The drive shaft for a robot's tool flange is longer than our lathe, so its rear end is a piece of its own. Please design that piece.

Zero is the rear face of the rearmost bearing; go forward from there:
- 0 to 7: bearing 6903, bore 17, with a circlip behind it, and the housing's wall 5.5 behind zero;
- 7 to 9: spacer;
- 9 to 32: spur gear, bore 17, with a 5 mm key, 14 long, centred at 20;
- 32 to 34: spacer;
- 34 to 39: bearing 6803, bore 17, whose inner ring is about 20 mm across;
- from 41 on: a tube of 23 bore round the piece;
- 118 to 148: spigot of the main shaft, 15.02 across, with a 5 mm cross pin at 133.

Bearings and gear are pushed on from the rear. The peak torque is 31 N m, in both directions, at up to 1,500 rpm. Yearly quantity: 300.

One journal of 17.01 takes everything from the rear up to 39. It starts 4 behind zero, 1.5 clear of the housing's wall. The row of bearings, spacers and gear is held between a shoulder there and a circlip groove behind zero.

The shoulder is 19 across for 5 mm, so it touches only the 6803's inner ring. Its edge has no chamfer and is only deburred, by 0.1 at most. The ring's own corner is 0.3 to 0.6, so they meet over 0.3 to 0.6 mm. A chamfer of 0.5 would end the flat at 18 across, and they would meet over 0.2 mm at best, and at worst not at all. After the shoulder the piece grows to 21, the most that keeps 1 mm clear all round in the tube. A bore of 15, 31 deep, takes the spigot and leaves 3 mm of wall. At 31 N m the plain sleeve bears 23 MPa.

The spigot is a press fit, and the cross pin makes the joint safe in both directions. Alone, it would carry 31 / 0.015 = 2,070 N at each side, or 105 MPa in shear. The key seat, 3 deep, bears 135 MPa at peak.

C45 bright bar is strong enough for that. I turn and bore it, mill the key seat, and grind the journal. The pin's hole comes last: it is drilled and reamed in a jig through this piece and the spigot together, once they are pressed, as two holes reamed apart wouldn't line up for the pin. The main shaft's spigot must therefore come without its hole; the model still has it there.

The part in build123d (millimetres):

```python
"""Spin stub. z runs forward along the shaft; the brief's zero, the rear face of the rearmost bearing, lies at z = 236."""

import math
from collections import namedtuple
from build123d import *

FOREARM_REACH = 1310
GRIP = 0.03  # comes off the width of the key seat, so that the key sits tight
JOURNAL = 0.01  # goes onto each bearing journal, k5
EDGE = 0.5  # lead-in of turned edges
DRILLED = 15  # smaller bores are left as drilled
STOCK = 4  # on the machined faces of castings
BACKLASH = 0.12
GEAR_AT = {"spin": 252, "bend": 280, "roll": 306}
BEND_SHAFT_FROM = 270
ROD_SHAFT_D, SPIN_SHAFT_FROM, SPIN_SHAFT_TO = 17, 232, 1349
SPIN_SHAFT_BAR = 19
SPIN_TAIL_BEARING_AT = 236
SPIN_HEAD_BEARING_AT = 1256
SPIN_SEAT_TO = 1294
SPIN_NECK_D = 16
SPIN_TIP_BEARING_AT = 1340
STUB_D, STUB_TO, STUB_BORE, STUB_DEEP, STUB_PIN = 21, 384, 15, 30, 5  # the spin shaft is too long for the lathe, so its rear journal is a stub that is pressed on and pinned
Mitre = namedtuple("Mitre", "module teeth face bore hub back key_at")
SMALL_MITRE = Mitre(2.5, 20, 10, 17, 36, 42, 34)
PIPE_PORT = 9.73
PORT_DRILL = 8.8
PORT_TAPPED = 11
PITCHES = {3: 0.5, 4: 0.7, 5: 0.8, 6: 1, 8: 1.25, PIPE_PORT: 0.907, 10: 1.5, 12: 1.75, 16: 2, 24: 3}
BEARINGS = {"6001": (12, 28, 8), "6003": (17, 35, 10), "6803": (17, 26, 5), "6903": (17, 30, 7), "6808": (40, 52, 7), "6908": (40, 62, 12), "6910": (50, 72, 12), "6912": (60, 85, 13),
            "6818": (90, 115, 13), "61830": (150, 190, 20)}
KEYS = {5: (14, 3, 2.3, 5), 6: (16, 3.5, 2.8, 6), 10: (45, 5, 3.3, 8), 12: (22, 5, 3.3, 8), 18: (28, 4.8, 2.3, 7)}
CIRCLIPS = {17: (16.2, 1, 21), 35: (33, 1.5, 41), 50: (47, 2, 56), 60: (57, 2, 68)}  # DIN 471 by shaft: groove, thickness, outside
X, Y, Z = Vector(1, 0, 0), Vector(0, 1, 0), Vector(0, 0, 1)
UP, DOWN = (Align.CENTER, Align.CENTER, Align.MIN), (Align.CENTER, Align.CENTER, Align.MAX)
Holes = namedtuple("Holes", "name places d depth kind head sink", defaults=("through", 0, 0))  # through, tap, tap through, tap port, ream, ream blind, ream through
Bore = namedtuple("Bore", "name place d depth cored lead", defaults=(0, 0))
Facing = namedtuple("Facing", "name place d cored stock spigot", defaults=(0, STOCK, 0))
Flat = namedtuple("Flat", "name place long wide stock", defaults=(STOCK,))
Pocket = namedtuple("Pocket", "name place long wide depth")  # round-ended
Groove = namedtuple("Groove", "name place d wide depth")  # in a face; d is its outside
BackFace = namedtuple("BackFace", "name place d depth wide")  # a disc cutter's bite behind a flange; x points away from the work
Turned = namedtuple("Turned", "start outside inside grooves recesses sharp", defaults=((), (), (), ()))  # steps (diameter, to z); grooves outside and recesses inside (diameter, from z, width); sharp: each z where an outside step starts without a lead-in


def frame(origin, z, x):
    return Location(Plane(origin, x_dir=x, z_dir=z))


def up(z):
    return Pos(0, 0, z)


def polar(r, angle, centre=(0, 0)):
    return centre[0] + r * math.cos(math.radians(angle)), centre[1] + r * math.sin(math.radians(angle))


def tap_drill_depth(holes):
    return holes.depth + 3 * PITCHES[holes.d]


def outline(points, plane=Plane.XY):
    """A polygon of (u, v) or (u, v, corner radius)."""
    with BuildSketch(mode=Mode.PRIVATE) as sketch:
        flat = [p[:2] for p in points]
        area = sum(a[0] * b[1] - a[1] * b[0] for a, b in zip(flat, flat[1:] + flat[:1]))
        Polygon(*(flat if area > 0 else flat[::-1]), align=None)
        for u, v, radius in (p for p in points if len(p) > 2 and p[2]):
            fillet(sketch.vertices().sort_by_distance((u, v, 0))[0], radius)
    return plane * sketch.sketch


def spin(points, place=Location(), mode=Mode.ADD):
    """Revolves an outline of (r, z) about the z of a place."""
    revolve(place * outline(points, Plane.XZ), Axis(place), mode=mode)


def barrel(d, start, end, places=(Location(),), mode=Mode.ADD):
    with Locations(*[p * up(min(start, end)) for p in places]):
        Cylinder(d / 2, abs(end - start), align=UP, mode=mode)


def machine(features):
    """Cuts the features into the piece that is being built."""
    for f in features:
        if isinstance(f, Facing):
            inner = f.spigot / 2
            spin([(inner, 0), (f.d / 2, 0), (f.d / 2, f.stock + 1), (inner, f.stock + 1)], f.place, Mode.SUBTRACT)
        elif isinstance(f, Flat):
            with Locations(f.place):
                Box(f.long, f.wide, f.stock + 1, align=UP, mode=Mode.SUBTRACT)
        elif isinstance(f, Bore):
            r = f.d / 2
            mouth = [(r, -f.lead), (r + f.lead, 0)] if f.lead else [(r, 0)]
            spin([(0, 0), (0, -f.depth), (r, -f.depth), *mouth], f.place, Mode.SUBTRACT)
        elif isinstance(f, Groove):
            r = f.d / 2
            spin([(r - f.wide, 0), (r - f.wide, -f.depth), (r, -f.depth), (r, 0)], f.place, Mode.SUBTRACT)
        elif isinstance(f, Pocket):
            with BuildSketch(mode=Mode.PRIVATE) as slot:
                SlotOverall(f.long, f.wide)
            extrude(f.place * slot.sketch, -f.depth, mode=Mode.SUBTRACT)
        elif isinstance(f, BackFace):
            barrel(f.d, -f.depth, -f.depth - f.wide, [f.place], Mode.SUBTRACT)
        elif f.kind == "tap port":
            barrel(f.d, 0, -PORT_TAPPED, f.places, Mode.SUBTRACT)
            barrel(PORT_DRILL, 0, -f.depth, f.places, Mode.SUBTRACT)
        else:
            barrel(f.d, 0, -f.depth, f.places, Mode.SUBTRACT)
            if f.kind == "tap":
                barrel(f.d - PITCHES[f.d], 0, -tap_drill_depth(f), f.places, Mode.SUBTRACT)
            if f.kind == "ream":
                barrel(f.d - 0.2, 0, -f.depth - 1, f.places, Mode.SUBTRACT)
            if f.kind == "ream blind":
                with Locations(*[p * up(-f.depth) for p in f.places]):
                    Cone(0, f.d / 2, 0.3 * f.d, align=DOWN, mode=Mode.SUBTRACT)
            if f.sink:
                barrel(f.head, 0, -f.sink, f.places, Mode.SUBTRACT)
            elif f.head:
                with Locations(*f.places):
                    Cone(0, f.head / 2, f.head / 2, align=DOWN, mode=Mode.SUBTRACT)


def contour(start, steps, inside=False, sharp=()):
    """(r, z) along turned steps, with a lead-in on each edge that stands out, unless it is to stay sharp."""
    points, way = [], -1 if inside else 1
    for k, (d, end) in enumerate(steps):
        r, chamfered = d / 2, d >= DRILLED or not inside
        first = chamfered and start not in sharp and (k == 0 or way * (d - steps[k - 1][0]) > 2 * EDGE)
        last = chamfered and (k == len(steps) - 1 or way * (d - steps[k + 1][0]) > 2 * EDGE)
        points += [(r - way * EDGE, start), (r, start + EDGE)] if first else [(r, start)]
        points += [(r, end - EDGE), (r - way * EDGE, end)] if last else [(r, end)]
        start = end
    return points


def turn(shape):
    inside = shape.inside or [(0, shape.outside[-1][1])]
    spin(contour(shape.start, shape.outside, sharp=shape.sharp) + contour(shape.start, inside, True)[::-1])
    for d, start, wide in shape.grooves:
        spin([(d / 2, start), (d, start), (d, start + wide), (d / 2, start + wide)], mode=Mode.SUBTRACT)
    for d, start, wide in shape.recesses:
        barrel(d, start, start + wide, mode=Mode.SUBTRACT)


def half_tooth(module, count, r):
    """Half the angle that an involute tooth of 20 degrees takes up at radius r."""
    pitch, pressure = module * count / 2, math.radians(20)
    there = math.acos(min(1, pitch * math.cos(pressure) / r))
    return math.degrees((math.pi * module / 2 - BACKLASH) / (2 * pitch) + math.tan(pressure) - pressure - math.tan(there) + there)


def hob(teeth):
    """Cuts the gaps of a spur gear; a tooth points along x."""
    m, n = teeth.module, teeth.count
    root, tip = m * (n / 2 - 1.25), m * (n / 2 + 1) + 0.2
    base = max(root, m * n / 2 * math.cos(math.radians(20)))
    radii = [base + (tip - base) * k / 4 for k in range(5)]
    left = [polar(r, half_tooth(m, n, r)) for r in [root, *radii]]
    right = [polar(r, 360 / n - half_tooth(m, n, r)) for r in [root, *radii]]
    with BuildSketch(mode=Mode.PRIVATE) as gap:
        with BuildLine():
            for flank in (left, right):
                Spline(*flank[1:])
                if base > root:
                    Line(flank[0], flank[1])
            Line(left[0], right[0])
            Polyline(left[-1], polar(tip + m, 180 / n), right[-1])
        make_face()
    extrude([up(teeth.start) * Rot(0, 0, 360 * k / n) * gap.face() for k in range(n)], teeth.end - teeth.start, dir=Z, mode=Mode.SUBTRACT)


def keyway_top(keyway):
    return keyway.bore / 2 + KEYS[keyway.wide][2]


def broach(keyway):
    with Locations(up(keyway.start)):
        Box(keyway_top(keyway), keyway.wide, keyway.end - keyway.start, align=(Align.MIN, Align.CENTER, Align.MIN), mode=Mode.SUBTRACT)


def key_seat(d, z, wide):
    return Pocket("key seat", frame((d / 2, 0, z), X, Z), KEYS[wide][0], wide - GRIP, KEYS[wide][1])


def clip_groove(d, face):
    """The groove of a circlip that bears on a face ahead of it."""
    groove, thick, _ = CIRCLIPS[d]
    return groove, face - thick - 0.15, thick + 0.15


def along_y(x=0, z=0):
    return frame((x, 0, z), Y, X)


Round = namedtuple("Round", "shape features teeth keyway", defaults=((), None, None))
SPIN_REAR_BEARING_END = BEND_SHAFT_FROM + BEARINGS["6803"][2]
STUB_PIN_AXIS = along_y(0, STUB_TO - STUB_DEEP / 2)
SPIN_SHAFT = Round(Turned(STUB_TO - STUB_DEEP, [(STUB_BORE + 2 * JOURNAL, STUB_TO), (SPIN_SHAFT_BAR, SPIN_HEAD_BEARING_AT), (ROD_SHAFT_D + JOURNAL, SPIN_SEAT_TO),
                                                (SPIN_NECK_D, SPIN_TIP_BEARING_AT), (BEARINGS["6001"][0] + JOURNAL, SPIN_SHAFT_TO)]),
                   [key_seat(ROD_SHAFT_D, FOREARM_REACH - SMALL_MITRE.key_at, 5), Holes("cross pin", [STUB_PIN_AXIS * up(STUB_D / 2)], STUB_PIN, STUB_D, "ream through")])
SPIN_STUB = Round(Turned(SPIN_SHAFT_FROM, [(ROD_SHAFT_D + JOURNAL, SPIN_REAR_BEARING_END), (SPIN_SHAFT_BAR, SPIN_REAR_BEARING_END + 5), (STUB_D, STUB_TO)],
                         [(0, STUB_TO - STUB_DEEP - 1), (STUB_BORE, STUB_TO)], [clip_groove(ROD_SHAFT_D, SPIN_TAIL_BEARING_AT)],
                         sharp=[SPIN_REAR_BEARING_END]),  # the 6803's shoulder is only deburred, by 0.1 at most
                  [key_seat(ROD_SHAFT_D, GEAR_AT["spin"] + 4, 5), SPIN_SHAFT.features[1]])
piece = SPIN_STUB

with BuildPart() as part:
    turn(piece.shape)
    machine(piece.features)
    if piece.keyway:
        broach(piece.keyway)
    if piece.teeth:
        hob(piece.teeth)

result = part.part
```
